- Outer half of the joint at which a drone's arm folds down. 120 a year.
- Datum: arm axis at the split; z outward, y up, x across.
- Arm tube, 20 outside, starts at z 16.5; it has a 3.1 mm hole on top at z 39 for an M3 setting screw.
- The inner half butts at z 0. Its 5 mm pin runs across at y −7, z 0, with 5 mm of room between friction washers, centred on x 0. Its ears span x −6 to 9 and reach 5 mm round the pin; inboard of z 0 they and the floor between them run down to its 28 mm outside, 7 mm below the pin.
- At 90° the inner half's floor, 5.3 mm from the pin, stops the fold.
- A locking sleeve pulls inward at z 10 with 600 N. Its bore is 28.4 inboard of there and 24.2 outboard, and it slides out to z 36.
- Three motor wires pass, with their 11.5 × 5.2 plug.
- Loads 278 mm out: 22 N up when locked; 60 N against the stop when folded.

Most of this piece is round, so it is turned from bar, and the lug and wire way are milled afterwards.

The folded load sizes the lug. The stop bears out to 7 mm from the pin, so 60 N at 278 mm becomes 2.4 kN on the pin. The 5 mm wide lug has a 5 mm radius round a 5.1 mm hole, about 24 mm² of metal, and sees 97 MPa on average. Peaks at the hole will be several times that, which calls for 7075. The hole's play lets the butting faces seat flat.

A flat 5.3 mm below the pin meets the stop. The barrel is 28 mm across and steps down to 24 mm at z 10, which gives the sleeve its shoulder and then a plain surface to slide on.

The wire way is 15 × 8 mm and sits 3.5 mm above the axis, clear of the pockets for the ears. A funnel leads into it, and its mouth is rounded by 1 mm. The tube is bonded 29.5 mm deep in a 20.2 mm socket.

The model, in build123d:

```python
"""Hinge tongue. The fork is the joint's inner half."""

from math import radians, tan
from build123d import *

M3 = 3
EDGE = 0.4  # lead-in chamfers
BOND_PLAY = 0.2
TUBE_D = 20
SOCKET_D, SCREW_SEAT, SCREW_SPOT_D = 24, 11.6, 7
TONGUE_L, TONGUE_DEPTH, TONGUE_SCREW = 46, 30, 39
BARREL_D, COLLAR_Z = 28, 10  # the sleeve's flange bears on the back of the tongue's barrel
WAY_W, WAY_H, WAY_Y, WAY_CORNER, WAY_ROUND = 15, 8, 3.5, 3.5, 1  # the wires' way, which passes an MR30 plug; its mouth at the split is rounded
FUNNEL_D, FUNNEL_ANGLE, TROUGH_D = 18, 118, 10  # a funnel leads into it from the tube's seat; TROUGH_D belongs to the fork and cuts nothing here
PIN_D = 5
PIN_DROP = 7
PIN_PLAY = 0.1
KNUCKLE_R = 5
KNUCKLE_PLAY = 0.3
LUG_W = 5
EAR_ROOM = 7
POCKET_R = 3.5
HINGE_FLOOR = KNUCKLE_R + KNUCKLE_PLAY  # at 90 degrees the tongue's flat underside lies on this floor of the fork, out to 7 from the pin
SLEEVE_D = 33


def lathe_section(outside, inside=None):
    """The half section of a round piece from its outer and inner contours, each (radius, z) with z rising."""
    inside = inside or [(0, outside[0][1]), (0, outside[-1][1])]
    with BuildSketch(Plane.XZ, mode=Mode.PRIVATE) as section:
        with BuildLine():
            Polyline(*outside, *reversed(inside), close=True)
        make_face()
    return section.sketch


SOCKET_BORE = TUBE_D + BOND_PLAY
FUNNEL_L, TROUGH_POINT = (d / 2 / tan(radians(FUNNEL_ANGLE / 2)) for d in (FUNNEL_D, TROUGH_D))
TONGUE_SEAT = TONGUE_L - TONGUE_DEPTH
TONGUE_OUTSIDE = [(BARREL_D / 2, -KNUCKLE_R), (BARREL_D / 2, COLLAR_Z - 0.3), (BARREL_D / 2 - 0.3, COLLAR_Z), (SOCKET_D / 2, COLLAR_Z),
                  (SOCKET_D / 2, TONGUE_L - 3 * EDGE), (SOCKET_D / 2 - EDGE, TONGUE_L)]
TONGUE_INSIDE = [(0, -KNUCKLE_R), (0, TONGUE_SEAT - FUNNEL_L), (FUNNEL_D / 2, TONGUE_SEAT), (SOCKET_BORE / 2, TONGUE_SEAT),
                 (SOCKET_BORE / 2, TONGUE_L - EDGE), (SOCKET_BORE / 2 + EDGE, TONGUE_L)]


def beyond_the_knuckle(side):
    """All that lies on one side of the split, but for the round knuckle about the pin; seen along the pin."""
    with BuildSketch(Plane.YZ, mode=Mode.PRIVATE) as waste:
        with Locations((0, side * KNUCKLE_R)):
            Rectangle(SLEEVE_D, 2 * KNUCKLE_R)
        with Locations((-PIN_DROP, 0)):
            Circle(KNUCKLE_R, mode=Mode.SUBTRACT)
    return waste.sketch


def wire_way():
    with BuildSketch(mode=Mode.PRIVATE) as way:
        with Locations((0, WAY_Y)):
            RectangleRounded(WAY_W, WAY_H, WAY_CORNER)
    return way.sketch


def way_mouth(half):
    """The edges where the wires' way meets the face of the split."""
    return next(wire for face in half.faces().filter_by(Plane.XY) if abs(face.center().Z) < 0.01 for wire in face.inner_wires()).edges()


def socket_screw(z):
    """The seat and thread of the short screw that clocks a bonded tube; only its chamfered tip stands into the tube's bore."""
    with BuildPart(mode=Mode.PRIVATE) as cut:
        with Locations(Pos(0, SCREW_SEAT, z) * Rot(-90, 0, 0)):
            Cylinder(SCREW_SPOT_D / 2, 1, align=(Align.CENTER, Align.CENTER, Align.MIN))
            Cylinder(M3 / 2, SOCKET_D / 4, align=(Align.CENTER, Align.CENTER, Align.MAX))
    return cut.part


with BuildPart() as tongue:
    revolve(lathe_section(TONGUE_OUTSIDE, TONGUE_INSIDE), Axis.Z)
    extrude(beyond_the_knuckle(-1), SLEEVE_D / 2, both=True, mode=Mode.SUBTRACT)
    extrude(wire_way(), TONGUE_SEAT, mode=Mode.SUBTRACT)
    fillet(way_mouth(tongue), WAY_ROUND)
    with Locations((0, -PIN_DROP - HINGE_FLOOR, 0)):  # the flat that stops the fold
        Box(SLEEVE_D, SLEEVE_D, 2 * COLLAR_Z, align=(Align.CENTER, Align.MAX, Align.CENTER), mode=Mode.SUBTRACT)
    with BuildSketch(Plane.YZ.offset(LUG_W / 2), Plane.YZ.offset(-LUG_W / 2 - BARREL_D)):  # room for the fork's ears on both sides of the lug
        with Locations((HINGE_FLOOR - PIN_DROP, EAR_ROOM)):
            RectangleRounded(SLEEVE_D, SLEEVE_D, POCKET_R, align=(Align.MAX, Align.MAX))
    extrude(amount=BARREL_D, mode=Mode.SUBTRACT)
    with Locations(Pos(0, -PIN_DROP, 0) * Plane.YZ.location):
        Hole((PIN_D + PIN_PLAY) / 2)
    add(socket_screw(TONGUE_SCREW), mode=Mode.SUBTRACT)

result = tongue.part
```
